This compound gear makes the last step but one in a wheel-drive unit, and its small toothing drives the output gear. It runs greased on a fixed 1.2 mm steel pin; heights count from the top of the gear below it. A nylon pinion (10 teeth, module 0.4, shifted +0.35) drives it from 9.0 mm away, with teeth from 2.7 to 7.3 mm. On the other side, 11.0 mm away, it drives a glass-filled nylon gear (33 teeth, module 0.5, shifted -0.35, thinned by 0.06 mm for backlash) with teeth from 0.1 to 4.0 mm. Above those teeth the output shaft is 6.9 mm thick, and a fixed ring round it, 12.6 mm across, starts at 7.5 mm. A fixed boss of 3.2 mm closes the pin at 7.4 mm. The output stalls at 0.35 N m and runs at 0.1 N m and 60 rpm. The maker needs 20,000 a year.

The load sits on the small toothing. At stall the output gear takes 0.35 N m / 8.25 mm = 42 N, which over a 3.9 mm face at module 0.5 makes about 60 MPa. Acetal only just bears that, so stalls must stay short; at 0.1 N m it is 17 MPa. Acetal also runs well against the plain nylon pinion; the glass in the output gear wears it faster, even in grease.

The 11 teeth are shifted outwards for thicker roots and are 4.4 mm long, so they cover the output gear's face. Sharp corners at their roots would raise the stress well above that 60 MPa and could crack the teeth at stall, so the corners are rounded to 0.15 mm; the output gear's tips clear that radius by about 0.03 mm. The round still leaves some rise, which is one more reason to keep stalls short. The 35-tooth wheel above is 2.6 mm thick. Its tips reach 7.3 mm and clear the output shaft by about 0.25 mm.

A solid wheel that thick would sink as it cools. A recess 10 mm across and 1.2 mm deep leaves the web and the rim both about 1.4 mm. The 5.4 mm hub rises 0.2 mm above the wheel and meets the fixed boss first, which keeps the wheel 0.3 mm off the fixed ring. Both toothings form in one mould half.

The model, in CadQuery:

```python
"""Third gear. z = 28.9 is the top of the gear below it, from which the brief's heights count."""

import math
import cadquery as cq

STAGES = ((0.3, 12, 48), (0.3, 10, 50), (0.4, 10, 35), (0.5, 11, 33))
SHIFT, BACKLASH, WHEEL_ADDENDUM, WHEEL_ROOT_R, PRESSURE_ANGLE = 0.35, 0.12, 1.1, 0.3, 20
GEAR_BORE = 1.25
GEAR3_Z = (29, 33.4, 36, 36.2)  # pinion, wheel, hub
GEAR3_HUB = 5.4
GEAR3_RECESS = 10
RECESS_DEPTH = 1.2
RECESS_DRAFT = 2
PINION_ROOT_R = 0.15  # mm


def prism(wire, z0, z1):
    return cq.Workplane("XY").add(wire).toPending().extrude(z1 - z0).translate((0, 0, z0))


def polar(r, degrees):
    return cq.Vector(r * math.cos(math.radians(degrees)), r * math.sin(math.radians(degrees)), 0)


def involute(module, teeth, shift, phase, addendum=1, thinning=0, root_r=0):
    """Spur teeth, the first of them at the angle phase; root_r: how far each flank sweeps out at its root."""
    alpha, pitch = math.radians(PRESSURE_ANGLE), module * teeth / 2
    base, root, tip = pitch * math.cos(alpha), pitch - module * (1.25 - shift), pitch + module * (addendum + shift)
    foot, thickness = max(base, root + 2 * root_r * module), module * (math.pi / 2 + 2 * shift * math.tan(alpha) - thinning)

    def flank(r, middle, side):
        roll = math.acos(min(base / r, 1))
        return polar(r, middle + side * math.degrees(thickness / 2 / pitch + math.tan(alpha) - alpha - math.tan(roll) + roll))

    def heel(middle, side):
        return flank(root, middle + side * math.degrees(root_r * module / root), side)

    edges = []
    for middle in (phase + k * 360 / teeth for k in range(teeth)):
        for side in (-1, 1):
            start = flank(foot, middle, side)
            edges.append(cq.Edge.makeThreePointArc(start, flank((foot + tip) / 2, middle, side), flank(tip, middle, side)))
            if root_r:
                edges.append(cq.Edge.makeTangentArc(start, start * -1, heel(middle, side)))
            else:
                edges.append(cq.Edge.makeLine(start, heel(middle, side)))
        edges.append(cq.Edge.makeLine(flank(tip, middle, -1), flank(tip, middle, 1)))
        edges.append(cq.Edge.makeLine(heel(middle, 1), heel(middle + 360 / teeth, -1)))
    return cq.Wire.assembleEdges(edges)


def pinion_teeth(stage):
    module, teeth, _ = STAGES[stage]
    return involute(module, teeth, SHIFT, 0)


def wheel_teeth(stage):
    module, _, teeth = STAGES[stage]
    return involute(module, teeth, -SHIFT, 0, WHEEL_ADDENDUM, BACKLASH, WHEEL_ROOT_R)


foot, step, face, top = GEAR3_Z
floor = face - RECESS_DEPTH

# Rounds the two root corners of each gap, the edges nearest the axis; root_r would sweep too far up the flanks and touch the output gear's tips
pinion = (
    prism(pinion_teeth(3), foot, step)
    .edges("|Z")
    .sort(lambda e: math.hypot(e.Center().x, e.Center().y))[: 2 * STAGES[3][1]]
    .fillet(PINION_ROOT_R)
)
wheel = prism(wheel_teeth(2), step, face)

recess = cq.Solid.makeCone(
    GEAR3_RECESS / 2,
    GEAR3_RECESS / 2 - RECESS_DEPTH * math.tan(math.radians(RECESS_DRAFT)),
    RECESS_DEPTH,
    cq.Vector(0, 0, face),
    cq.Vector(0, 0, -1),
)
hub = cq.Workplane("XY", origin=(0, 0, floor)).circle(GEAR3_HUB / 2).extrude(top - floor)
bore = cq.Workplane("XY", origin=(0, 0, foot)).circle(GEAR_BORE / 2).extrude(top - foot)

result = (
    pinion.union(wheel)
    .cut(cq.Workplane(obj=recess))
    .union(hub)
    .edges("%CIRCLE")
    .filter(lambda e: abs(e.Center().z - floor) < 0.01)
    .fillet(0.5)
    .cut(bore)
)
```
